Between a cast aluminium lug and the steel leg that swings under it, a fire monitor needs a wear and load plate, 600 a year. From the leg's pivot, the lug's round face is 60 mm across with an ear 26 mm across centred 22 mm out; a 22 mm pivot spigot, a 16 mm lock bush at 22 mm and a 6 mm stop pin at 23.5 mm on the opposite side all pass through. A foot load of 2.1 kN acts 356 mm out and pries the leg against the lug's rim with up to 2.1 × 356 / 30 = 25 kN, outdoors, in grit and water.

With 25 kN on a short piece of rim, the leg's edge would dig into cast aluminium. A hard plate spreads that force and gives the leg a face to slide on. I choose 420 stainless, 4 mm thick, because it hardens and still stands the wet.

The outline follows the lug: a 60 mm disc and a 26 mm ear, blended with 8 mm radii so that the hardened plate has no sharp inner corners. The lug is then covered right out to the rim, where the prying acts.

The three holes are 22.25, 16.25 and 6.3 mm. They clear the spigot, bush and pin, which also keep the plate from turning, so it needs no screws of its own. The blank is laser-cut, the holes are drilled in a jig, and the plate is then hardened, tempered and blackened.

The part in build123d (millimetres):

```python
"""Lug plate."""

from collections import namedtuple
from build123d import *

Z = Vector(0, 0, 1)
POINT = 0.3  # length of a drill's point, in diameters
CUT = Mode.SUBTRACT
Bore = namedtuple("Bore", "at along d depth tap pitch kind", defaults=(0, 0, "drill"))  # tap: depth of thread; kind: drill, ream or flat


def frame(at, z_dir, x_dir=None):
    return Location(Plane(Vector(at), x_dir=x_dir, z_dir=Vector(z_dir)))


def half(profile):
    """Half section of a round piece through (diameter, z)."""
    return Face(Wire.make_polygon([(d / 2, 0, z) for d, z in profile]))


def disc(d, x=0, y=0, z=0):
    return Face(Wire.make_circle(d / 2, Plane((x, y, z))))


def spun(profile):
    return Solid.revolve(half(profile), 360, Axis.Z)


def drilled(holes):
    """Drills, taps, reams and spot-faces; threads are plain, at their major diameter."""
    tools = []
    for h in holes:
        core = h.d - h.pitch
        steps = [(h.d, h.tap), (core, h.tap)] if 0 < h.tap < h.depth else []
        end = core if steps else h.d
        tip = 0 if h.kind == "flat" else POINT * end
        tools.append(frame(h.at, h.along) * spun([(0, -0.01), (h.d, -0.01), *steps, (end, h.depth), (0, h.depth + tip)]))
    for tool in tools:
        add(tool, mode=CUT)


LUG_D, LOCK_R, STOP_R = 60, 22, 23.5
PIVOT_D = 22
LOCK_BUSH, LOCK_EAR, LUG_PLATE_T = 16, 26, 4
LUG_PLATE_HOLES = [Bore((x, 0, LUG_PLATE_T), -Z, d, LUG_PLATE_T + 1) for x, d in ((0, PIVOT_D + 0.25), (LOCK_R, LOCK_BUSH + 0.25), (-STOP_R, 6.3))]


def lug_plate_flat():
    face = disc(LUG_D).fuse(disc(LOCK_EAR, LOCK_R)).clean().face()
    return face.fillet_2d(8, [v for v in face.vertices() if abs(v.Y) > 1])


with BuildPart() as plate:
    extrude(lug_plate_flat(), LUG_PLATE_T, dir=Z)
    drilled(LUG_PLATE_HOLES)

result = plate.part
```
